We need the propeller for the anticlockwise rotors (seen from above) of a 97 g indoor quadcopter with four rotors. It mounts from below on a plain steel shaft of 1.5 mm diameter that stands 4 mm out of the motor's flat face, and it pushes up against that face. In hover it gives 24 g of thrust at about 24,500 rpm; at full throttle it should give 100 g near 50,000 rpm for no more than 4.5 mN·m. Around the blades, fixed parts stand 26.6 mm from the axis; over them, the frame's struts reach down to 1.1 mm above the level of the motor's face. The landing floor lies 6 mm below that face. Hirers will break it, so it must come off and go on without screws. New craft use 4,000 a year of this hand.

A diameter of 50.8 mm leaves 1.2 mm to the nearest fixed part. Two blades have a pitch of 38.1 mm over their outer part; further in, their height is held to 3.2 mm so that they stay off the floor and the motor.

The hub grips the shaft by itself. Its bore is 1.45 mm, gauged from 1.40 to 1.465, and holds an estimated 95 mN·m when new. Thrust presses the hub's flat top on the motor. Four pockets, 2.4 mm deep, leave walls of 0.7 to 0.9 mm around and between them.

PA6 is tough and fills thin sections in an injection mould. The blade thins from 1.2 mm at the root to 0.65 mm at the tip, with 0.25 mm edges. At full speed a blade of about 0.12 g centred 13 mm out pulls with some 43 N. Over roughly 4.5 mm² at the hub that is 10 MPa, and bending by the thrust adds nearly as much. Nylon bears both even when damp. Thrust remains to be tested.

The model, in CadQuery:

```python
"""Prop CCW. The origin is where the shaft's axis meets the landing floor; z points up, and the motor's face lies at z = 6."""

import math
import cadquery as cq

SHAFT_D = 1.5
PROP_SEAT_Z = 6
PROP_D, PROP_PITCH = 50.8, 38.1
HUB_D, HUB_H, HUB_WALL, HUB_BOSS, HUB_POCKET = 6.8, 4.3, 0.7, 3.3, 2.4
HUB_Z = PROP_SEAT_Z - HUB_H
PROP_BORE = SHAFT_D - 0.05  # pressed on with 130 N, it holds 95 mN m
BLADE_Z, BLADE_RISE, BLADE_CONE, BLADE_CAMBER, TIP_RAKE = 3.9, 3.2, 0.5, 0.045, 0.4
BLADE_EDGE = 0.25
BLADE = ((2.4, 2.0, -1.9, 1.2), (5, 3.7, -3.1, 1.15), (8, 4.3, -3.9, 1.05), (11, 4.4, -4.3, 0.95), (14, 4.3, -3.7, 0.85),
         (17, 3.9, -2.5, 0.8), (20, 3.2, -1.8, 0.75), (23, 2.2, -1.6, 0.7), (25.4, 1.1, -1.7, 0.65))
BLADE_SHARES, BLADE_FULLNESS = (0, 0.2, 0.45, 0.7, 0.85, 0.95, 1), (0, 0.6, 0.88, 1, 0.88, 0.5, 0)  # an aerofoil, from the trailing edge


def blade_line(row, share):
    """The point (y, z) on a blade section's mean line, share of the way from the trailing to the leading edge."""
    r, lead, trail, _ = row
    chord = lead - trail
    rise = min(chord * PROP_PITCH / (2 * math.pi * r), BLADE_RISE, 0.62 * chord)
    return trail + share * chord, BLADE_Z + BLADE_CONE * (2 * r / PROP_D) ** 2 + rise * (share - 0.5) + 4 * BLADE_CAMBER * chord * share * (1 - share)


def blade_section(row):
    upper, lower = [], []
    for share, fullness in zip(BLADE_SHARES, BLADE_FULLNESS):
        here, on = (cq.Vector(row[0], *blade_line(row, s)) for s in (share, share + 0.01))
        half = cq.Vector(0, 0, (BLADE_EDGE + (row[3] - BLADE_EDGE) * fullness) / 2 / (on - here).normalized().y)
        upper.append(here + half)
        lower.append(here - half)
    return cq.Wire.assembleEdges([
        cq.Edge.makeSpline(upper, parameters=BLADE_SHARES),
        cq.Edge.makeLine(upper[-1], lower[-1]),
        cq.Edge.makeSpline(lower, parameters=BLADE_SHARES),
        cq.Edge.makeLine(lower[0], upper[0]),
    ])


def hub_pockets():
    """Four pockets between the hub's spokes."""
    return (
        cq.Sketch()
        .circle(HUB_D / 2 - HUB_WALL)
        .circle(HUB_BOSS / 2, mode="s")
        .rect(HUB_D, HUB_WALL, mode="s")
        .rect(HUB_WALL, HUB_D, mode="s")
        .vertices()
        .fillet(0.3)
    )


tip = (PROP_D / 2 - 0.05, BLADE[-1][2] + 0.3)
blade_outline = (
    cq.Workplane("XY")
    .polyline([(0, -6), (tip[0], -6), tip, (tip[0] - 8 * TIP_RAKE, tip[1] + 8), (0, 6)])
    .close()
    .extrude(PROP_SEAT_Z)
)
blade = cq.Workplane(obj=cq.Solid.makeLoft([blade_section(row) for row in BLADE])).intersect(blade_outline)

pockets = (
    cq.Workplane("XY", origin=(0, 0, HUB_Z))
    .placeSketch(hub_pockets())
    .extrude(HUB_POCKET)
    .faces(">Z")
    .edges()
    .fillet(0.25)
)

prop = (
    cq.Workplane("XY", origin=(0, 0, HUB_Z))
    .circle(HUB_D / 2)
    .extrude(HUB_H)
    .union(blade)
    .union(blade.rotate((0, 0, 0), (0, 0, 1), 180))
    .cut(pockets)
    .faces(">Z")
    .workplane(origin=(0, 0, PROP_SEAT_Z))
    .cskHole(PROP_BORE, PROP_BORE + 0.6, 90)
)

result = prop
```
